A sheet-steel control box has its back and two sides bent from one piece, 256 mm wide outside, 170 deep and 1.5 thick, with an inside bend radius of 1.5. Close its upper end. A foam gasket on the lid seals on the box's front rim, all the way round.

Datum is the middle of the width and the outer face of the back. A conduit gland for a 22.5 mm hole comes down at 76 left and 110 forward. It is 32 across its flats, which face front and back. A panel buzzer for the same hole size must stand near it. Its head is 52 wide and 22 front to back, and both devices have inside nuts of 27 across flats. The lid's skirt hangs over the box from 152 forward, and the buzzer mustn't touch it.

The box is powder-coated when complete. Sixty a year.

The gasket needs an unbroken rim, so I weld the plate in between the sides instead of folding tabs, which would leave open corners. It is DC01 of 1.5, like the shell, so both take the same weld heat. The seam runs all along the back and both sides and is ground flush at the rim.

The plate is 253 wide, the box's inside width. It reaches from the back's inner face to the rim, 168.5 deep. Its two rear corners have a radius of 1.5 to lie in the bends.

I put the buzzer in front of the gland, where room is tight. The gland ends at 110 + 16 = 126 forward, and the skirt starts at 152. A head 22 deep fits there only with its middle between 137 and 141, so I put it at 140. At 100 left the head stays within the box's side. The two holes are then 38 apart, and nuts of 31 across corners clear each other.

The outline and both 22.5 holes are laser-cut in one setting; nothing is bent.

CAD program (FreeCAD, mm):

```python
"""Box top, drawn upside down: its outer face lies on z = 0, and z points down into the box. From the datum, x runs to the right and y forward."""

import FreeCAD as App
import Part
from FreeCAD import Vector

BOX_W, BOX_DEPTH, BOX_T = 256, 170, 1.5
BUTTON_HOLE = 22.5

BOX_TOP = Vector(-BOX_W / 2 + 52, BOX_DEPTH - 60, 0)
BUZZER = BOX_TOP + Vector(-24, 30, 0)


def bore(d, z0, z1, at):
    return Part.makeCylinder(d / 2, abs(z1 - z0), at + Vector(0, 0, min(z0, z1)))


def box_end(*openings):
    """Welded in along the back and both sides, and ground flush at the rim."""
    width = BOX_W - 2 * BOX_T
    end = Part.makeBox(width, BOX_DEPTH - BOX_T, BOX_T, Vector(-width / 2, BOX_T, 0))
    corners = [e for e in end.Edges
               if e.BoundBox.ZLength > BOX_T / 2 and abs(e.CenterOfMass.y - BOX_T) < 0.01]
    end = end.makeFillet(BOX_T, corners)
    return end.cut([bore(BUTTON_HOLE, -1, 3, place) for place in openings])


result = box_end(BOX_TOP, BUZZER)
Part.show(result)
```
